- A flat rating plate has to go on the round steel wall of a vacuum pump. This part gives it flat ground of at least 85 x 45 mm, upright and facing outward.
- The wall is 368 mm in outside diameter. It is a vacuum wall and must not be drilled.
- Datum: the wall's surface on the pad's vertical centre line, 308.5 mm above the workshop floor.
- Above, a cooling tube winds round the wall; its underside is 40 mm over the datum. Below, the boiler's rim ends 87 mm under it.
- No load except the plate itself.
- Water may condense on the cooled wall above and run down.
- Yearly need: 120.

A flat plate 87 mm wide, laid against this wall, would stand 5 mm off at both sides. The pad bridges that curve: a shallow channel whose face is flat and whose two legs reach back to the wall.

It is 93 mm wide and 49 mm high. The bends take 3 mm at each side, which leaves 87 x 49 mm flat. Its top edge is about 16 mm below the cooling tube.

The face stands 3.75 mm proud of the wall at the middle. The legs are 9.3 mm deep over the face, so they touch the wall 45 mm either side of the centre, where they can be welded without a hole in it. Top and bottom stay open, and water running down the wall passes behind the face.

With no load to carry, 1.5 mm DC01 sheet is enough. It is laser-cut and bent twice, then painted with the body.

The part in build123d (millimetres):

```python
"""Name pad. The origin is the datum on the wall; z points outward from the wall and y points up."""

from math import sqrt
from build123d import *

BARREL_R = 184
PAD_W = 93
PAD_H = 49
PAD_PROUD = 3
SHEET = 1.5
PAD_X = (PAD_W - SHEET) / 2
PAD_FOOT = sqrt(BARREL_R**2 - (PAD_W / 2 - SHEET) ** 2) - BARREL_R
PAD_LINE = [(-PAD_X, PAD_FOOT), (-PAD_X, PAD_PROUD), (PAD_X, PAD_PROUD), (PAD_X, PAD_FOOT)]


def sheet_section(points, t, radius):
    """The section of formed sheet about a middle line with rounded corners."""
    with BuildSketch() as section:
        with BuildLine():
            FilletPolyline(*points, radius=radius)
        trace(line_width=t)
    return section.sketch


points = PAD_LINE
t = SHEET
width = PAD_H

with BuildPart() as part:
    with BuildSketch(Plane.XZ):
        add(sheet_section(points, t, 1.5 * t))
    extrude(amount=width / 2, both=True)

result = part.part
```
